- Job: spreads the pull of a towing eye into the underside of a soft foam hull, on a river survey float.
- Datum: axis of the eye bolt; x outboard, y aft.
- At (0, 0) a steel sleeve, 12 mm outside, passes right through the plate. Below it sit a 24 mm washer and an M8 nut.
- At (33, -40) and (-28, -82) M6 bolts pass through. Above the plate each has a 15 mm plastic sleeve that stands on it; below, an 18 mm washer and a lock nut.
- Load: 650 N from the tow rope, forward or upward. The foam should see no more than about 0.15 MPa.
- The eye bolt's 6 kN preload runs through the steel sleeve.
- Lies in river water and mud. One is needed on each side of the hull, mirrored.
- 600 a year.

The plate has to turn a point load into gentle pressure on foam, and never rust or swell. It is cut from glass-epoxy sheet, which neither rusts nor swells. HDPE sheet is as safe in water and routes more easily, but it bends too much to keep the pressure gentle here; glass-epoxy is about twenty times as stiff. It is still routed in one set-up, with a carbide cutter and dust extraction, and the plate weighs about 0.18 kg.

The outline reaches 70 mm all round the eye, and leaves a rim of at least 12 mm round the M6 bolts. A 12 mm rim round all three bolt positions would be enough to hold the 24 mm eye washer. That would give about 4,400 mm² against the foam once the sleeves are taken off: 650 N / 4,400 mm² = 0.15 MPa on average.

The foam at the eye would see far more. The eye would sit in a corner, 42 mm from the middle of that area, whose radius of gyration that way is 24 mm. Under an upward pull even a stiff plate, its far end held by the M6 bolts, would press there with 0.15 MPa × (1 + 42² / 24²) = 0.6 MPa, four times the limit. Hence the 70 mm round the eye. That 140 mm round alone gives 650 N / 15,000 mm² = 0.04 MPa on average, centred on the eye, which leaves room for the tilt of a forward pull.

The hull's designer is asked for a pocket of this outline, 1 mm larger all round; one cut for the 12 mm rim is too small. The two inside corners, where the round meets the rim of the far bolt, have a 10 mm radius, so that a router can cut them.

Even glass-epoxy creeps a little under steady load, because of its resin. The eye's hole is therefore 12.2 mm, so that the steel sleeve passes through and the preload bypasses the plate. The M6 holes are 6.6 mm.

It is 6 mm thick and flat on both faces, with no countersinks. Turned over, the same piece fits the other side of the hull.

CAD program (build123d, mm):

```python
"""Bow backing plate. The origin lies on the hull's centreline; the eye bolt's axis is at x = 162."""

from build123d import *

clear = {3: 3.4, 4: 4.5, 5: 5.5, 6: 6.6, 8: 9.0}
backing_t = 6  # glass-epoxy sheet
backing_rim = 12
eye_reach = 70  # all round the eye, where the pull enters
inside_corner = 10
deck_screw = 6
anchor_eye, anchor_outer, anchor_inner = (162, 0), (195, -40), (134, -82)
eye_post_hole = 12.2


def outline(points, plane=Plane.XY):
    """A closed outline through points; a third number rounds that corner."""
    with BuildSketch(plane) as sketch:
        with BuildLine():
            Polyline(*[p[:2] for p in points], close=True)
        make_face()
        for x, y, *radius in points:
            if radius:
                fillet(sketch.vertices().sort_by_distance((x, y, 0))[0], radius[0])
    return sketch.sketch


def around(points, rim, plane=Plane.XY):
    """A plate that leaves a rim round the points, which are given in order."""
    with BuildSketch(plane) as sketch:
        add(outline(points))
        offset(amount=rim, kind=Kind.ARC)
    return sketch.sketch


anchor_holes = [anchor_eye, anchor_outer, anchor_inner]
rim = backing_rim
thickness = backing_t

with BuildPart() as plate:
    with BuildSketch() as plan:
        add(around(anchor_holes, rim))
        with Locations(anchor_eye):
            Circle(eye_reach)
        # The two corners where the round meets the rim of the inner bolt
        fillet([v for v in plan.vertices() if anchor_inner[1] + rim < v.Y < anchor_outer[1]], inside_corner)
    extrude(amount=thickness)
    with Locations(anchor_eye):
        Hole(eye_post_hole / 2)
    with Locations(anchor_outer, anchor_inner):
        Hole(clear[deck_screw] / 2)

result = plate.part
```
